An emitter needle at 7 kV needs an insulating mount between the bar's nose and its potted supply. All depths are measured inward from the outer nose face, along the needle.

- Nose: 1.5 mm thick, with an 8 mm hole. The flat inside is 12.7 mm wide.
- Needle guard: an M7 x 1 male thread that reaches 6.5 mm deep and is tightened by hand. It must pull the mount against the nose.
- Supply case: front wall from 10.1 to 11.3 mm, with a hole of 7.1 mm, 6.3 mm over two flats. Resin is cast behind it.
- Needle socket: 3.8 mm round and 9 mm long, knurled, its mouth at 9.1 mm. A contact clip's rim, 3.2 mm across and 0.1 mm thick, lies on the mouth.
- Needle: 1.5 mm thick, pushed in blind from the front when it is replaced.

It works in air with some ozone. Quantity: 12,000 a year.

The mount has to insulate, hold a thread and stay put when the guard is unscrewed. It is moulded in PVC, with an unscrewing core for the thread.

The barrel is 10 mm across, too big for the 8 mm nose hole, so the guard can pull it up tight. It is 8.5 mm long and ends 0.1 mm short of the case; glue fills this gap and seals the hole before the resin is cast. The thread bore is 5.5 mm deep; the guard stops 0.5 mm short of its floor, so the clamping force goes into the nose.

Behind the shoulder a 7 mm shank, 6.2 mm over two flats, passes through the case wall and 4.2 mm into the resin. The flats stop it turning there, and also in the mould while the core unscrews.

A funnel narrows from 3.4 to 1.9 mm and leads a new needle to the clip. The socket presses into a 3.75 mm bore, 0.05 mm under its own size, and is held over 6.4 mm.

The part in CadQuery (millimetres):

```python
"""Bush. Its face bears on the inside of the nose, its shoulder is glued to the case. A funnel leads the needle to the socket.
z = 0 is the outer nose face and z runs outward, so the brief's depths are negative here."""

import math

import cadquery as cq

WALL = 1.5
DRAFT = 0.6
THREAD_D = 7
BUSH_D, BUSH_L, BUSH_BORE_L, SHANK_D, SHANK_AF, SHANK_L = 10, 8.5, 5.5, 7, 6.2, 5.5
FUNNEL_D, FUNNEL_L, PASSAGE_D, PASSAGE_L = 3.4, 1.3, 1.9, 2
SOCKET_D = 3.8
SOCKET_L = 9
SOCKET_GRIP = 0.05


def shank_section(play=0):
    """Round with two flats, which key a bush in its mould, in the case and in the resin."""
    return (
        cq.Sketch()
        .circle((SHANK_D + play) / 2)
        .rect(2 * SHANK_D, SHANK_AF + play, mode="i")
        .clean()
    )


shoulder, floor = -WALL - BUSH_L, -WALL - BUSH_BORE_L
shank_end = shank_section(-2 * SHANK_L * math.tan(math.radians(DRAFT)))
shank = (
    cq.Workplane("XY", origin=(0, 0, shoulder))
    .placeSketch(shank_section(), shank_end.moved(cq.Location((0, 0, -SHANK_L))))
    .loft()
)

# Thread bore, funnel, passage and socket
socket_r = (SOCKET_D - SOCKET_GRIP) / 2
bore = (
    cq.Workplane("XZ")
    .polyline(
        [
            (0, 0),
            (THREAD_D / 2, 0),
            (THREAD_D / 2, floor),
            (FUNNEL_D / 2, floor),
            (PASSAGE_D / 2, floor - FUNNEL_L),
            (PASSAGE_D / 2, floor - PASSAGE_L),
            (socket_r, floor - PASSAGE_L),
            (socket_r, floor - PASSAGE_L - SOCKET_L),
            (0, floor - PASSAGE_L - SOCKET_L),
        ]
    )
    .close()
    .revolve(360, (0, 0), (0, 1))
)

bush = (
    cq.Workplane("XY", origin=(0, 0, shoulder))
    .circle(BUSH_D / 2)
    .extrude(BUSH_L, taper=DRAFT)
    .union(shank)
    .cut(bore)
)

result = bush
```
